On the left of the elbow of our welding robot, a small belt drive runs behind an opening. It needs a lid against spatter and fingers, and the leads of a motor outside must pass through this lid.

Coordinates on the machined rim, x forward and z up, from the rearmost lower screw:
- M4 threads at (0, 0), (6, 53), (118, 54), (230, 51), (230, −59), (98, −61).
- Casting outline: (−33, 2), (82, −68), (237, −68), (237, 60), (−33, 60), corners rounded.
- Opening: (8, −7), (90, −55), (225, −55), (225, 48), (8, 48).
- Leads at (48, 5), in a bought split grommet for a 30 mm hole in 2 mm sheet.

No load beyond a hand leaning on it. 1,500 a year.

The grommet is made for 2 mm sheet, and that thickness also suits a lid 268 mm long held by six screws. I use DC01, laser-cut flat, tumbled and painted.

It covers the whole flank of the casting rather than just the opening. The screws lie in the broad rim, and the lid's edge runs about 1 mm inside the casting's, so it cannot stand proud where the casting varies.

The six holes are 4.5 mm for M4. The 30 mm hole for the grommet lies over the opening, so the leads go straight in behind the lid. The grommet is split, so it closes round leads that already have their plugs.

The model, in CadQuery:

```python
"""Motor cover. x points forward, y out of the casting and z up; the rearmost lower screw lies at x = -78, z = 135, and the machined rim at y = 82."""

import cadquery as cq

CLEARANCE = 4.5
COVER = 2
GROMMET_D = 30
INSET = 3
ELBOW_BODY = [(-113, 136, 16), (4, 65, 30), (161, 65, 16), (161, 197, 16), (-113, 197, 14)]
ELBOW_LEFT = 82
J3_LEAD_HOLE = (-30, 140)
LEFT_COVER_SCREWS = [(-78, 135), (-72, 188), (40, 189), (152, 186), (152, 76), (20, 74)]


def side():
    return cq.Workplane("XZ", origin=(0, ELBOW_LEFT, 0))


plate = (
    side()
    .polyline([(x, z) for x, z, r in ELBOW_BODY])
    .close()
    .offset2D(-INSET, "intersection")
    .extrude(-COVER)
)
for x, z, r in ELBOW_BODY:
    corner = cq.selectors.NearestToPointSelector((x, ELBOW_LEFT + COVER / 2, z))
    plate = plate.edges("|Y").edges(corner).fillet(r - INSET)

screw_holes = side().pushPoints(LEFT_COVER_SCREWS).circle(CLEARANCE / 2).extrude(-COVER)
lead_hole = side().pushPoints([J3_LEAD_HOLE]).circle(GROMMET_D / 2).extrude(-COVER)

result = plate.cut(screw_holes).cut(lead_hole)
```
